We need 30,000 lids a year for the underside of a small servo, whose case foot measures 40.3×19.6 mm outside and 38.4×17.7 mm inside. From the centre of that joint, z up, four 2 mm screws at x ±17.9, y ±7.6 pull the lid on with heads 3.8 mm across and 1.66 mm high, which bear at z −3.8 and may stand out by 0.6 mm; a 15.6 mm wide circuit board, which runs from x −17.3 to 18.2 with its corners cut out beyond x ±15.5, y ±5.2, has its underside at z −0.5, wants support along its long sides, and needs 2 mm of free height over a 1 mm pad of 28×13 mm. A soft grommet leaves the −x end, centred at z −1.5, its neck 5.35 mm wide, 3.4 mm high and 1.45 mm long between flanges, and must be gripped when the lid closes.

Screw heads, board and grommet set the height: 5 mm holds them all. The lid is a shallow tray moulded in PA6-GF30, with a 1.2 mm floor and 1.3 mm walls.

The grommet's notch is 5.4 mm wide, 3 mm deep and open at the rim. The neck drops in, and the case squeezes it by 0.4 mm. An open notch also lets a plain two-plate mould form the lid without a slide.

Each corner is cut back 1.2 mm from below for a screw head, which then stands out by 0.46 mm. Solid columns take the clamping force up to the rim.

Seven tabs, 0.8 mm thick and 0.7 mm above the rim, enter the case with 0.05 mm play and line up the lid. Four small shelves end 0.2 mm under the board: they catch it if it sags but don't hold the case open. Over the pad, 2.3 mm stays free.

The part in CadQuery (millimetres):

```python
"""Bottom cover. Its underside is z = 0, so the brief's joint lies at z = 5. Only BOARD_Z, the board's upper face, counts from a level CASE_H above the joint."""

import cadquery as cq
from math import radians, tan

LENGTH, WIDTH = 40.7, 20
CASE_H, BOTTOM_H = 23, 5
DRAFT, SHUT_DRAFT = 0.5, 3
SLOPE = tan(radians(DRAFT))
CORNER_R = 0.4
EDGE_R = 0.2
ROOM_R, FLOOR_R = 1, 0.3  # inside corners
SCREW_X, SCREW_Y = 17.9, 7.6
SCREW_HOLE = 2.15
POST_R = 1.9
WALL = 0.95
LIP_PLAY = 0.05
RIB_T = 0.9
LEDGE_Y = 4.4
BOTTOM_L, BOTTOM_W, BOTTOM_DRAFT, BEVEL_H, BEVEL, EXIT_W = 40.5, 19.8, 2, 2, 0.8, 6
NOTCH_X, NOTCH_Y, NOTCH_H, NOTCH_R = 15.7, 5.4, 1.2, 1
FLOOR, BOTTOM_WALL = 1.2, 1.3
TAB_X, TAB_L, TAB_T, TAB_H, SHELF_Y = 8.5, 3, 0.8, 0.7, 7.1
NECK_W = 5.4
NECK_H = 3
BOARD_Z = -22.5
BOARD_T = 1
BOARD_PLAY = 0.2
SIDES = (-1, 1)
CORNERS = [(i * SCREW_X, j * SCREW_Y) for i in SIDES for j in SIDES]


def level(z):
    return cq.Workplane("XY", origin=(0, 0, z))


def panel(length, width, r):
    return cq.Sketch().rect(length, width).vertices().fillet(r)


def corner_blocks(x, y, r, height, taper=0, size=8):
    """Four blocks that fill the corners beyond x and y."""
    return (
        level(0)
        .pushPoints([(i * (x + size / 2), j * (y + size / 2)) for i in SIDES for j in SIDES])
        .placeSketch(panel(size, size, r))
        .extrude(height, taper=taper)
    )


def floor_blocks(top, length, width, places):
    """Blocks that stand on the floor and narrow to length and width at the top."""
    height = top - FLOOR
    spread = 2 * height * SLOPE
    return level(FLOOR).pushPoints(places).rect(length + spread, width + spread).extrude(height, taper=DRAFT)


CASE_FOOT_L, CASE_FOOT_W = LENGTH - 2 * CASE_H * SLOPE, WIDTH - 2 * CASE_H * SLOPE
BAY_L, BAY_W = CASE_FOOT_L - 2 * WALL, CASE_FOOT_W - 2 * WALL


def bottom_cover_outside():
    lean = (BOTTOM_H - BEVEL_H) * tan(radians(BOTTOM_DRAFT))
    rows = ((0, BEVEL), (BEVEL_H, lean), (BOTTOM_H, 0))
    sections = [
        panel(BOTTOM_L - 2 * inset, BOTTOM_W - 2 * inset, CORNER_R).moved(cq.Location((0, 0, z)))
        for z, inset in rows
    ]
    cover = level(0).placeSketch(*sections).loft(ruled=True)
    # The bevel stops short of the lead's exit
    lead_exit = (
        level(BOTTOM_H)
        .center(-BOTTOM_L / 2 + BOTTOM_WALL, 0)
        .rect(2 * BOTTOM_WALL, EXIT_W)
        .extrude(-BOTTOM_H, taper=BOTTOM_DRAFT)
    )
    return cover.union(lead_exit).cut(corner_blocks(NOTCH_X, NOTCH_Y, NOTCH_R, NOTCH_H, taper=SHUT_DRAFT))


def make_bottom_cover():
    tab_y, tab_x = BAY_W / 2 - LIP_PLAY - TAB_T / 2, BAY_L / 2 - LIP_PLAY - TAB_T / 2
    side_tabs = [(i * TAB_X, j * tab_y) for i in SIDES for j in SIDES]
    end_tabs = [(tab_x, 0)] + [(-tab_x, side * LEDGE_Y) for side in SIDES]
    room = (
        level(BOTTOM_H)
        .placeSketch(panel(BOTTOM_L - 2 * BOTTOM_WALL, BOTTOM_W - 2 * BOTTOM_WALL, ROOM_R))
        .extrude(-(BOTTOM_H - FLOOR), taper=BOTTOM_DRAFT)
        .faces("<Z")
        .edges()
        .fillet(FLOOR_R)
        .cut(corner_blocks(NOTCH_X - FLOOR, NOTCH_Y - FLOOR, POST_R, NOTCH_H + FLOOR))
        .cut(corner_blocks(SCREW_X - POST_R, SCREW_Y - POST_R, POST_R, BOTTOM_H))
    )
    # Tabs enter the middle case, and shelves carry the board
    top = BOTTOM_H + TAB_H
    cover = (
        bottom_cover_outside()
        .cut(room)
        .union(floor_blocks(top, TAB_L, TAB_T, side_tabs))
        .union(floor_blocks(top, TAB_T, TAB_L / 2, end_tabs))
        .faces(">Z")
        .edges()
        .chamfer(EDGE_R)
    )
    shelf = BOARD_Z - BOARD_T + CASE_H + BOTTOM_H - BOARD_PLAY
    shelves = [(i * TAB_X, j * (tab_y + SHELF_Y) / 2) for i in SIDES for j in SIDES]
    cover = cover.union(floor_blocks(shelf, RIB_T, tab_y - SHELF_Y, shelves))
    # Screw holes and the grommet's notch
    holes = level(0).pushPoints(CORNERS).circle(SCREW_HOLE / 2).extrude(BOTTOM_H)
    neck = (
        level(BOTTOM_H - NECK_H)
        .center(-BOTTOM_L / 2, 0)
        .box(3 * BOTTOM_WALL, NECK_W, NECK_H, centered=(True, True, False))
    )
    return cover.cut(holes).cut(neck)


result = make_bottom_cover()
```
